- Compound gear in a hobby gearmotor, between the second gear and the output. It is driven at 1.67 to 1 and drives on at 3 to 1.
- It turns on a fixed 2 mm steel pin. Heights are from the case's parting plane.
- Driver: 18 teeth, module 0.5, shift 0.1, axis 12 mm from the pin, up to height 5.0.
- Driven: 36 teeth, module 0.5, shift -0.3, same axis as the driver, from 5.2 to 7.3.
- Below, the hub of another gear ends at 3.3. Above, the case's thrust face is at 7.5.
- Worst load: 0.031 N m at stall, which puts 10.4 N on the driven gear's teeth.
- 600 rpm, greased, dry rooms.
- Yearly need 80,000.

The 12 mm centre distance and the two ratios settle the teeth: 30 to meet the 18, and 12 to meet the 36, all at module 0.5. Both steps are moulded as one acetal piece, so no joint has to carry the torque between them.

The small pinion is the loaded end. Over the 2.1 mm that it shares with the output gear, 10.4 N gives about 33 MPa at the root with a form factor of 0.3, roughly half of acetal's strength. A profile shift of 0.3 thickens those roots.

The large step is thin, from height 3.4 to 4.8, because it has to pass under the output gear; 0.4 mm stays between them. The pinion carries on to 7.3, which leaves 0.2 mm under the case's thrust face and 0.1 mm over the hub below. The bore is 2.1 mm and runs straight on the greased pin.

The part in CadQuery (millimetres):

```python
"""Third gear."""

import math
import cadquery as cq

THRUST_Z = 7.5
PIN_D = 2
GEAR_PLAY = 0.1
RUN = 0.2
LEAD_IN = 0.3
MODULE, PRESSURE_ANGLE, BACKLASH, ROOT_ROUND = 0.5, math.radians(20), 0.07, 0.1
SMALL_TEETH = 12
THIRD_TEETH = 30
SMALL_FORM = (0.3, 1, 1.55)
THIRD_FORM = (-0.1, 1.15, 1.5)
THIRD_Z = (3.4, 4.8)
COLLAR_Z = THRUST_Z - RUN


def polar(radius, angle):
    return radius * math.cos(angle), radius * math.sin(angle)


def turned(points):
    """The solid of an outline of (radius, z) about z."""
    return cq.Workplane("XZ").polyline(points).close().revolve(360, (0, 0, 0), (0, 1, 0))


def half_tooth(teeth, shift, radius):
    """Half the angle that an involute tooth spans at that radius."""
    pitch_r = MODULE * teeth / 2
    pressure = math.acos(min(1, pitch_r * math.cos(PRESSURE_ANGLE) / radius))
    thickness = MODULE * (math.pi / 2 + 2 * shift * math.tan(PRESSURE_ANGLE)) - BACKLASH
    return thickness / (2 * pitch_r) + math.tan(PRESSURE_ANGLE) - PRESSURE_ANGLE - math.tan(pressure) + pressure


def gear_outline(teeth, form, z):
    """A spur gear at height z, with a tooth on +x."""
    shift, addendum, dedendum = form
    pitch_r = MODULE * teeth / 2
    tip, root = pitch_r + MODULE * (addendum + shift), pitch_r - MODULE * (dedendum - shift)
    heel, foot = root + ROOT_ROUND, pitch_r * math.cos(PRESSURE_ANGLE)
    flank = [(r, half_tooth(teeth, shift, r)) for r in (foot, (foot + tip) / 2, tip)]
    step, span = 2 * math.pi / teeth, flank[0][1]
    gear = cq.Workplane("XY", origin=(0, 0, z)).moveTo(*polar(heel, -span))
    for middle in (k * step for k in range(teeth)):
        rise = [polar(r, middle - angle) for r, angle in flank]
        fall = [polar(r, middle + angle) for r, angle in flank]
        gear = (
            gear.lineTo(*rise[0])
            .threePointArc(rise[1], rise[2])
            .lineTo(*fall[2])
            .threePointArc(fall[1], fall[0])
            .lineTo(*polar(heel, middle + span))
            .threePointArc(polar(root, middle + step / 2), polar(heel, middle + step - span))
        )
    return gear.close()


def bore(diameter, low, high):
    """A hole with a lead-in at its lower end."""
    return turned([(0, low), (diameter / 2 + LEAD_IN, low), (diameter / 2, low + LEAD_IN), (diameter / 2, high), (0, high)])


low, high = THIRD_Z
third = gear_outline(THIRD_TEETH, THIRD_FORM, low).extrude(high - low)
small = gear_outline(SMALL_TEETH, SMALL_FORM, high).extrude(COLLAR_Z - high)

result = (
    third.rotate((0, 0, 0), (0, 0, 1), 180 / THIRD_TEETH)
    .union(small)
    .cut(bore(PIN_D + GEAR_PLAY, low, THRUST_Z))
)
```
